The base of a motion simulator is a flat deck plate stiffened from below by a six-sided ring, and this member closes the ring at the root of each of three arms. Measured from the arm's centre line, its outer face ends 248 mm to each side, where it meets two neighbouring rails, 38.1 mm wide and 50.8 mm deep, at 120 degrees; the deck lies on top, and a 50.8 mm deep side plate runs outward from each end. Each side plate brings a castor's rated load of 1.5 kN, from a wheel that can stand 278 mm beyond the outer face, indoors, and 300 members are needed a year.

Measured to the tube's middle, each castor twists an end of this member with 1.5 kN x 0.297 m = 0.45 kN m, and at worst the tube carries all of that to its other end. An open channel would be soft in twist, so I use closed rectangular tube in S235, which welds well to its neighbours.

A section of 38.1 x 50.8 mm matches the rails and side plates, so the deck sits flat and the undersides line up. With a 3 mm wall, the shear is 450,000 / (2 x 35.1 x 47.8 x 3) = 45 MPa, which is modest.

The ring turns 60 degrees at each corner, so both ends are sawn at 30 degrees. The outer face is 496 mm long and the inner one 452 mm. The mitres close the tube against the next rail and give a seam to weld at the sides and underneath. There are no holes; sawing is the only step before welding and coating.

CAD program (OpenSCAD, mm):

```openscad
// Cross rail.

$fn = 96;

BASE_WALL = 3;  // tube wall
TAN30 = tan(30);
RAIL_W = 38.1;
RAIL_H = 50.8;
ARM_HALF = 248;

function corner_radius(wall) = 1.5 * wall;

module rounded_rectangle(w, h, r) {
    offset(r = r)
        square([w - 2 * r, h - 2 * r], center = true);
}

// A sawn rectangular tube along x, w wide and h high; each cut leans by its mitre, as seen from above.
module box_tube(w, h, wall, start, end, mitres = [0, 0]) {
    near = tan(mitres[0]) * w;
    far = tan(mitres[1]) * w;
    intersection() {
        translate([start - 2 * w, 0, 0])
            rotate([90, 0, 90])
                linear_extrude(height = end - start + 4 * w)
                    difference() {
                        rounded_rectangle(w, h, corner_radius(wall));
                        rounded_rectangle(w - 2 * wall, h - 2 * wall, corner_radius(wall) - wall);
                    }
        linear_extrude(height = 2 * h, center = true)
            polygon([
                [start - near, -w],
                [end - far, -w],
                [end + far, w],
                [start + near, w]
            ]);
    }
}

module ring_rail(outer_length) {
    half = outer_length / 2 - RAIL_W / 2 * TAN30;
    box_tube(w = RAIL_W, h = RAIL_H, wall = BASE_WALL, start = -half, end = half, mitres = [-30, 30]);
}

ring_rail(2 * ARM_HALF);
```
